A pane in a robot vacuum's bumper hides two infrared emitters and two receivers; it must pass their light and take knocks from furniture. The bumper has a recess 76.2 x 36.2 mm with full-round ends, whose floor is a cylinder of 168.4 mm radius about an upright axis, with a 71 x 31 mm opening through it; the bumper's outer face around the recess leans from 169.8 mm radius at the foot to 169.4 at the top. Nothing may stand behind the recess floor, because the sensors' hood comes within about half a millimetre of it when the bumper is pushed in; we need 50,000 a year.

Light and knocks settle the material: polycarbonate, dyed so that it looks black and still passes infrared. It is injection moulded.

The outer face is a plain cylinder of 169.6 mm radius. The bumper's face leans, so the pane stands 0.2 mm back at its foot and 0.2 proud at its top, which the eye won't catch. In return the thickness is 1.2 mm everywhere, from 169.6 down to the recess floor at 168.4, and the pane doesn't bend the light unevenly.

The outline is 76 x 36 mm with round ends, 0.1 mm smaller than the recess on every side. That leaves a rim about 2.5 mm wide on the recess floor for adhesive, outside the sensors' opening. The back carries no ribs, pegs or clips, as the hood leaves no room for them.

The part in OpenSCAD (millimetres):

```openscad
// Front window, placed as in the robot: z = 0 is the floor and -x is ahead. The upright axis of its faces stands at x = -1.5, and its middle is at z = 48.

$fn = 96;

eps = 0.01;

HEIGHT = 99;
BUMPER_X = -1.5;
WINDOW_W = 76;
WINDOW_H = 36;
WINDOW_Z = 48;
PANE_R = 169.6;
PANE_T = 1.2;

module pill(length, width) {
    hull()
        for (side = [-1, 1])
            translate([side * (length - width) / 2, 0])
                circle(d = width);
}

module shell(r, t, h) {
    difference() {
        cylinder(r = r, h = h, $fn = 720);
        translate([0, 0, -eps])
            cylinder(r = r - t, h = h + 2 * eps, $fn = 720);
    }
}

intersection() {
    // outlines in (y, z); its own z is x
    translate([-180, 0, WINDOW_Z])
        rotate([90, 0, 90])
            linear_extrude(height = 30)
                pill(WINDOW_W, WINDOW_H);
    translate([BUMPER_X, 0, 0])
        shell(PANE_R, PANE_T, HEIGHT);
}
```
